Cables run through the middle of a robot joint's drive, whose hollow rotor shaft spins round them at up to 4,600 rpm; a tube must guard them, turn with the slow output, and carry the output's angle to an encoder ring at the far end. From the inner face of the output flange, the flange's 15 mm bore reaches 13 mm back, the rotor shaft with its 19 mm bore runs from 24 to 91 mm forward, a 15 × 21 × 4 mm bearing sits at 87 to 91 mm, and the encoder ring, 15.06 mm in the bore, follows it. A V-ring seal grips the tube at 19.5 to 24 mm, and its lip runs on the shaft's end. Plugs up to 12.5 mm across must pass inside. The yearly need is 100.

The bore has to be 13 mm for the plugs and the outside must clear a 19 mm shaft, so there are only 3 mm a side for wall and gap. I turn the tube from 7075-T6 from both ends. Its middle is 17.46 mm, an 11/16 inch bar size, which leaves 2.2 mm of wall and 0.77 mm of running gap.

The flange end is 15.04 mm over 13 mm, a press fit. It stops at the shoulder, which fixes the encoder ring's height.

The far end steps down at 87 mm to a 15.01 mm journal, 6.5 mm long, for bearing and ring. Supported there, the tube cannot whip against the shaft. Both ends are left with 1 mm of wall, enough because they carry only the drag of bearing and seal and, at the flange, the squeeze of the press fit: some 190 MPa, where 7075-T6 yields at about 500. The edges of the bore are broken so that cables do not chafe.

The part in CadQuery (millimetres):

```python
"""Cable tube 25. The output flange's inner face lies at z = -37, and forward is +z."""

import cadquery as cq

PRESS = 0.02
JOURNAL = 0.01  # k5, under a bearing's inner ring
LEAD_IN = 0.5

# The gear end of a cartridge. z = 0 is the circular spline's seat; the output lies toward -z, the motor toward +z.
GEAR_LENGTH = 37  # from the seat to the flexspline's boss
GEAR_FACE = -47  # z of the output face

OUTPUT_PILOT_L = 3
TUBE_D, TUBE_BORE, TUBE_END_Z = 17.462, 13, 56.5  # the loom runs free in the middle of the bore, and each XT30 and signal plug passes it
TUBE_BEARING, TUBE_BEARING_Z = (15, 21, 4), 50  # 6702

nose, seat, journal = GEAR_FACE - OUTPUT_PILOT_L, TUBE_BEARING[0] + 2 * PRESS, TUBE_BEARING[0] + JOURNAL

result = (
    cq.Workplane("XY", origin=(0, 0, -GEAR_LENGTH))
    .circle(TUBE_D / 2)
    .extrude(TUBE_BEARING_Z + GEAR_LENGTH)
    .faces("<Z").edges().chamfer(0.2)
    .faces(">Z").edges().chamfer(LEAD_IN)
    .faces("<Z").workplane()
    .circle(seat / 2)
    .extrude(-GEAR_LENGTH - nose)
    .faces(">Z").workplane()
    .circle(journal / 2)
    .extrude(TUBE_END_Z - TUBE_BEARING_Z)
    .faces(">Z").workplane()
    .hole(TUBE_BORE)
    .faces("<Z or >Z").edges().chamfer(0.3)
)
```
